When a serving robot's nose bar is bumped, it slides 4 mm straight back. This piece links the bar's steel backing to guides, springs and switches. Positions, with the bar at rest, are from midway between the guides, on the floor plate's underside.

Guides: 8 mm round, 75 mm to each side, with 2.5 mm under the plate. Springs: 55 mm out, 14 up, 2 back, each pushing forward with 6 N. Switch plungers: 35 mm out, 7.2 up, 15.2 back; held pressed forward, 0.5 mm of travel must release them, adjustably. Below both the plate is open, 15 mm wide, from 3 ahead to 7 back and from 16 to 30 back. The backing's inner face is an arc of 1,152.5 mm radius, 23.5 mm ahead. A fixed roller and bracket, 23 mm wide, reach 4 mm ahead in the middle. The drives can push with 353 N against an obstacle. Yearly need: 1,500.

Everything that moves with the bar should sit on one piece, so that only the guides and the switch screws set its fit. I cut a curved strip from 2 mm S235 and bend up four fingers, each 12 mm wide. In the 2.5 mm under the plate this leaves half a millimetre, less the powder coat, for free sliding.

The guides run in slots 8.8 mm wide and 12 mm long: 8 mm of guide plus 4 mm of travel. The slot ends are the stops, so the switches never take the blow. Even all 353 N on one guide, over 8 x 2 mm, is 22 MPa.

Two fingers press the springs, and a 4.2 mm hole in each lets a guide screw through the coil. The other two stand on tongues behind the plungers and are tapped M3; a set screw in each adjusts the switching point. A notch 28 mm wide clears the roller's bracket. The front edge follows the backing over 200 mm, long enough to weld.

The model, in CadQuery:

```python
"""Bumper carrier. Slides under the bottom plate. Two fingers press the springs, and two on tongues carry the switches' set screws.

The robot faces -y. The origin lies on the ground under the middle of the drive axle; the point midway between the guides, on the plate's underside, is (0, -243, 33).
"""

import math
import cadquery as cq

SIDES = (-1, 1)


def pairs(*spots):
    """Each (x, ...) with its mirror image across the middle of the robot."""
    return [(side * x, *rest) for x, *rest in spots for side in SIDES]


BASE_FRONT, BASE_BOW = -260, 1150
BUMPER_Z0 = 30.5
BUMPER_TRAVEL, BUMPER_GAP = 4, 2.5
CARRIER_HALF = 100
CARRIER_T = 2
FRONT_GUIDES = pairs((75, -243))
GUIDE_D = 8
GUIDE_PLAY = 0.8
SPRING_X, SPRING_Z, STRIKER_X, FINGER_Y, FINGER_W = 55, 47, 35, -241, 12
STRIKER_Y = -224
FLOOR_Z = 33
FLOOR_T = 4
FLOOR_TOP = FLOOR_Z + FLOOR_T
SWITCH_T = 6.4
STRIKER_Z = FLOOR_TOP + SWITCH_T / 2
ROLLER_D = 32
ROLLER_W = 16
ROLLER_AT = (0, -231, 30)


def bow(x, out):
    """The point at x on the bowed front of the robot's base, grown by out and moved forward by the bumper's travel."""
    return x, BASE_FRONT + BASE_BOW - BUMPER_TRAVEL - math.sqrt((BASE_BOW + out) ** 2 - x ** 2)


def lip(at, wide, t, high, r=2):
    """A fold of inside radius t with a flange whose end stands high above the sheet's outer face."""
    k = math.sqrt(0.5)
    return (
        cq.Workplane("YZ", origin=at)
        .moveTo(0, 0)
        .threePointArc((2 * t * k, 2 * t * (1 - k)), (2 * t, 2 * t))
        .lineTo(2 * t, high)
        .lineTo(t, high)
        .lineTo(t, 2 * t)
        .threePointArc((t * k, 2 * t - t * k), (0, t))
        .close()
        .extrude(wide / 2, both=True)
        .faces(">Z").edges("|Y").fillet(r)
    )


t, root = CARRIER_T, FINGER_Y - 2 * CARRIER_T
fingers, strikers = pairs((SPRING_X, root)), pairs((STRIKER_X, STRIKER_Y - t))

roller_opening = (
    cq.Workplane("XY", origin=(0, ROLLER_AT[1] - BUMPER_TRAVEL, BUMPER_Z0))
    .rect(ROLLER_W + 12, ROLLER_D + 4)
    .extrude(t)
    .edges("|Z").fillet(3)
)

carrier = (
    cq.Workplane("XY", origin=(0, 0, BUMPER_Z0))
    .moveTo(*bow(-CARRIER_HALF, BUMPER_GAP))
    .threePointArc(bow(0, BUMPER_GAP), bow(CARRIER_HALF, BUMPER_GAP))
    .lineTo(*bow(CARRIER_HALF, -23))
    .threePointArc(bow(0, -23), bow(-CARRIER_HALF, -23))
    .close()
    .extrude(t)
    .pushPoints(FRONT_GUIDES)
    .circle(10)
    .extrude(t)
    # The ends of these slots are the stops.
    .pushPoints([(x, y - BUMPER_TRAVEL / 2) for x, y in FRONT_GUIDES])
    .slot2D(GUIDE_D + BUMPER_TRAVEL, GUIDE_D + GUIDE_PLAY, 90)
    .cutBlind(t)
    .pushPoints([(x, y - 12) for x, y in strikers])
    .rect(FINGER_W, 24)
    .extrude(t)
    .pushPoints([(x, y + 10) for x, y in fingers])
    .rect(FINGER_W + 5, 20)
    .cutBlind(t)
    .cut(roller_opening)
)

for x, y in fingers:
    carrier = carrier.union(lip((x, y, BUMPER_Z0), FINGER_W, t, SPRING_Z + 6 - BUMPER_Z0))
for x, y in strikers:
    carrier = carrier.union(lip((x, y, BUMPER_Z0), FINGER_W, t, STRIKER_Z + 5 - BUMPER_Z0))

screw_holes = (
    cq.Workplane("XZ", origin=(0, STRIKER_Y + t, 0))
    .pushPoints(pairs((STRIKER_X, STRIKER_Z)))
    .circle(3 / 2)
    .extrude(2 * t)
)
spring_holes = (
    cq.Workplane("XZ", origin=(0, FINGER_Y, 0))
    .pushPoints(pairs((SPRING_X, SPRING_Z)))
    .circle(4.2 / 2)
    .extrude(2 * t)
)

result = carrier.cut(screw_holes).cut(spring_holes)
```
